In the slipping clutch of a robot joint's brake, a wave washer presses a friction lining against a star wheel, and this part lies between washer and lining and must turn with the hub. The hub is a 60 mm sleeve with three slots 4 mm wide, 120° apart, cut through to a 55 mm shaft inside it; washer and lining are both rings of 60.4 x 67 mm. Washer and part share 3.5 mm of height, the washer gives its 260 N at 2.5 mm, the lining passes on 2.5 N m when it slips, and other parts begin 38 mm from the axis; 100 are needed a year.

If the washer pressed on the lining directly, it would load it only at its waves, and the slip could move to the washer. A flat ring keyed to the hub prevents both.

The height left is 1 mm, so that is the thickness. Hard spring steel strip comes flat at that gauge and is laser cut, tumbled and blackened.

The ring is 68 mm across, 0.5 mm past the lining all round, and its 60.4 mm bore slides on the sleeve. The 260 N spread over the lining makes about 0.4 MPa.

Three inward tabs, 3.7 mm wide, enter the 4 mm slots, so the plate can follow the washer freely. Their tips stop at 28 mm radius, 0.5 mm short of the shaft. Each carries about 2.5 N m / 0.029 m / 3 = 29 N on the 1.5 mm² of straight edge between the roundings at tip and root, which is 19 MPa. The inner corners are rounded by 0.3 mm.

The part in CadQuery (millimetres):

```python
"""Large pressure plate."""

import cadquery as cq

JOURNAL = 55
HUB_WALL = 2.5
CLUTCH_W = 3.5
PRESSURE_T, KEYWAY_W, KEYWAY_PLAY, KEYWAY_ANGLES = 1, 4, 0.3, (90, 210, 330)

hub_d = JOURNAL + 2 * HUB_WALL

keys = (
    cq.Workplane("XY")
    .polarArray(hub_d / 2, KEYWAY_ANGLES[0], 360, len(KEYWAY_ANGLES))
    .rect(2 * HUB_WALL - 1, KEYWAY_W - KEYWAY_PLAY)
    .extrude(PRESSURE_T)
)

disc = (
    cq.Workplane("XY")
    .circle(hub_d / 2 + CLUTCH_W + 0.5)
    .circle(hub_d / 2 + 0.2)
    .extrude(PRESSURE_T)
    .union(keys)
)

# The corners of the keys, without the seam of the rim at y = 0
result = disc.edges("|Z").filter(lambda e: abs(e.Center().y) > 1).fillet(0.3)
```
